Job: keep a robot's drive wheel on its shaft.

The wheel has a steel bush, 15 mm inside and 32 mm outside, whose end face is our datum, z = 0. The shaft ends 1 mm below that face and has an M5 thread in its centre. An M5 cap screw with an 8.5 mm head comes from above and is tightened to 3 kN. Your part passes that force to the bush. The wheel can pull along its axis with 0.6 kN when the rail dips or rises.

It sits in the open, in dusty and sometimes wet air, and comes off whenever a wheel is changed. Make 200 a year.

A plain disc does this. At 28 mm across it covers the bush's face from its 15 mm bore almost to its edge, and presses on it with 3,000 / 439 = 7 MPa.

The screw's head is smaller than the bush's bore, so the disc must bridge the gap. At 4 mm thick it is sheared with 3,000 / (π x 8.5 x 4) = 28 MPa. Under the head the pressure is 3,000 / 33 = 91 MPa.

Bending is its hardest load. From the middle of the head's seat to the bore's edge is 4 mm, so a cut across the disc carries 3,000 x 4 / π = 3,820 N mm. On a section of 22.5 x 4² / 6 = 60 mm³ that is 64 MPa on average, and by plate theory about 200 MPa at the hole's edge. Aluminium 6061-T6 yields at 240 MPa, so it takes all three, but a 3 mm disc would yield at the hole. Anodising protects it in wet air.

The hole is 5.5 mm, the normal clearance for M5. The outer edge has a 1 mm chamfer, as hands touch it. It is turned from bar, drilled, parted off and faced.

The model, in build123d:

```python
"""Wheel washer."""

import functools
from build123d import *

CLEAR = {2: 2.4, 3: 3.4, 4: 4.5, 5: 5.5, 6: 6.6, 8: 9, 10: 11}


def turned(*profile, mode=Mode.ADD):
    """Revolves a profile of (diameter, z) about z."""
    with BuildSketch(Plane.XZ, mode=Mode.PRIVATE) as half:
        Polygon(*[(d / 2, z) for d, z in profile], align=None)
    revolve(half.sketch, Axis.Z, mode=mode)


WASHER_D, WASHER_T = 28, 4
WASHER_PROFILE = [(CLEAR[5], 0), (WASHER_D, 0), (WASHER_D, WASHER_T - 1), (WASHER_D - 2, WASHER_T), (CLEAR[5], WASHER_T)]


@functools.cache
def make_wheel_washer():
    with BuildPart() as washer:
        turned(*WASHER_PROFILE)
    return washer.part


result = make_wheel_washer()
```
